The door of a truck's control box hangs from two hinges on a 3 mm steel roof, and the roof is too thin to hold their screws. Each hinge has a 3 mm leaf with two M4 x 12 screws, 50 mm apart, which pass down through the roof. Door weight and gas struts together pull on one hinge with up to about 300 N. Whatever takes the threads sits under the roof, out of reach once the box is closed, so it has to stay in place when the screws are out; 800 a year.

The screws need more thread than the roof offers, and nobody can hold a nut inside the closed box. A small threaded plate welded under the roof solves both.

I saw it from 20 x 5 flat bar in S235, 70 mm long, then drill and tap two M4 holes 50 mm apart. That leaves 10 mm from each hole's axis to the bar's end. Flat bar already has the right width and thickness, so a saw cut and two threads are all the work.

Five millimetres gives an M4 screw seven turns. The 12 mm screw passes 3 mm of leaf, 3 mm of roof and the whole plate, and stands out 1 mm. Each screw carries about 150 N if the pull is shared, which is little for M4.

CAD program (CadQuery, mm):

```python
"""Hinge plate."""

import cadquery as cq

HANDS = (-1, 1)  # to either side of the middle
HINGE_X = -1302
HINGE_PLATE = (20, 70, 5)
HINGE_SCREWS = [(HINGE_X, s * 25) for s in HANDS]

# Welded under the roof for a hinge's screws
plate = (
    cq.Workplane("XY")
    .box(*HINGE_PLATE, centered=(True, True, False))
    .pushPoints([(0, y) for _, y in HINGE_SCREWS])
    .circle(4 / 2)
    .cutThruAll()
)

result = plate
```
